- Locks a clamp's removable jaw to its bar, by hand and without tools.
- It bears on a flat round seat, 18 mm across, with a 10.5 mm hole, and on the jaw's ribs, which lie level with the seat.
- An M10 nut is fixed behind the bar, with its thread from 19 to 27.4 mm below the seat.
- The top takes a coloured snap-in cap: an octagon 37.5 mm across flats and 3 mm thick, with two hooks 6 mm wide. Their outer faces are 16 mm from the axis, and they catch 12 mm below the cap's underside.
- Gluey or gloved fingers must be able to turn it.
- Annual need: 50,000.

The thread has to be steel, and the grip should be cheap and broad. PA6-GF30 is therefore moulded round the head of a standard M10 × 30 hexagon screw. The hexagon carries the torque, and a 2 mm collar of plastic over the head shuts it in. The head sits 2.5 mm above the knob's face, so 27.5 mm of screw stands out and fills the nut's thread.

The outside is an octagon 46 mm across flats and 17 mm high; its flats give slippery fingers something to push on. The top is hollowed to a 4 mm floor, leaving a rim wall of about 4 mm. A 25 mm hub and four ribs support the screw head and the cap.

Two windows through the floor take the cap's hooks, with a ledge 2 mm above the underside. The windows let the mould form the ledges in a straight pull.

The part in FreeCAD (millimetres):

```python
"""Knob."""

import math

import FreeCAD as App
import Part
from FreeCAD import Vector

DRAFT = 1
HUB_D = 25
KNOB_AF, KNOB_H, KNOB_FLOOR = 46, 17, 4
CAP_AF = 37.5
CAP_T = 3
HOOK_X = 16
HOOK_T = 1.5
HOOK_Z = 2
BOLT_D = 10
BOLT_L = 30
HEX_AF = 16
HEAD_H = 6.4
HEAD_SEAT, COLLAR_T, COLLAR_D = 2.5, 2, 13  # a collar of plastic shuts the head in

Z_AXIS = Vector(0, 0, 1)


def narrowing(height):
    return abs(height) * math.tan(math.radians(DRAFT))


def polygon(sides, across, z=0, turn=0):
    radius = across / 2 / math.cos(math.pi / sides)
    angles = [math.radians(turn + 360 * i / sides) for i in range(sides)]
    points = [Vector(radius * math.cos(a), radius * math.sin(a), z) for a in angles]
    return Part.makePolygon(points + points[:1])


def drafted(core, r, height):
    start = core.makeOffset2D(r)
    end = core.makeOffset2D(r - narrowing(height)).translated(Vector(0, 0, height))
    return Part.makeLoft([start, end], True, True)


def disc(d, z0, z1):
    height = z1 - z0
    return Part.makeCone(
        d / 2, d / 2 - narrowing(height), abs(height), Vector(0, 0, z0), Vector(0, 0, height)
    )


def strip(x0, x1, width, z0, z1, r=0.6):
    y = width / 2 - r
    points = [
        Vector(x0 + r, -y, z0),
        Vector(x1 - r, -y, z0),
        Vector(x1 - r, y, z0),
        Vector(x0 + r, y, z0),
    ]
    return drafted(Part.makePolygon(points + points[:1]), r, z1 - z0)


def octagon(across, z0, z1, r=2):
    return drafted(polygon(8, across - 2 * r, z0, 22.5), r, z1 - z0)


def hexagon(height):
    r = HEX_AF / 2
    wide = r + 1.3 * height
    prism = Part.Face(polygon(6, HEX_AF)).extrude(Vector(0, 0, height))
    lower = Part.makeCone(r, wide, height)
    upper = Part.makeCone(wide, r, height)
    return prism.common(lower).common(upper)


def make_knob_screw():
    bolt = Part.makeCylinder(BOLT_D / 2, BOLT_L, Vector(0, 0, -BOLT_L))
    return hexagon(HEAD_H).fuse(bolt)


def edges_at(shape, z):
    return [e for e in shape.Edges if all(abs(v.Z - z) < 1e-4 for v in e.Vertexes)]


screw, collar = make_knob_screw().translated(Vector(0, 0, HEAD_SEAT)), HEAD_SEAT + HEAD_H + COLLAR_T

knob = octagon(KNOB_AF, KNOB_H, 0)
knob = knob.makeChamfer(1, edges_at(knob, KNOB_H))
cavity = octagon(CAP_AF + 0.3, KNOB_H, KNOB_FLOOR)
knob = knob.cut(cavity.makeFillet(1, edges_at(cavity, KNOB_FLOOR)))

# Hub, ribs, the screw's collar and windows for the cap's hooks
knob = knob.fuse(disc(HUB_D, KNOB_FLOOR, KNOB_H - CAP_T))
rib = strip(10, CAP_AF / 2 + 2, 2.4, KNOB_FLOOR, KNOB_H - CAP_T)
for angle in (45, 135, 225, 315):
    knob = knob.fuse(rib.rotated(Vector(0, 0, 0), Z_AXIS, angle))
knob = knob.removeSplitter()

knob = (
    knob.cut(screw)
    .cut(disc(COLLAR_D, collar, collar - COLLAR_T))
    .cut(disc(HEX_AF + 3, KNOB_H, collar))
)

window = strip(HOOK_X - HOOK_T - 1.3, HOOK_X + 0.15, 7.2, KNOB_FLOOR, 0, 0.3)
recess = strip(HOOK_X - HOOK_T - 1.5, HOOK_X + 1.5, 7.6, 0, HOOK_Z, 0.3)
for angle in (0, 180):
    knob = knob.cut(window.rotated(Vector(0, 0, 0), Z_AXIS, angle))
    knob = knob.cut(recess.rotated(Vector(0, 0, 0), Z_AXIS, angle))

result = knob.removeSplitter()
Part.show(result)
```
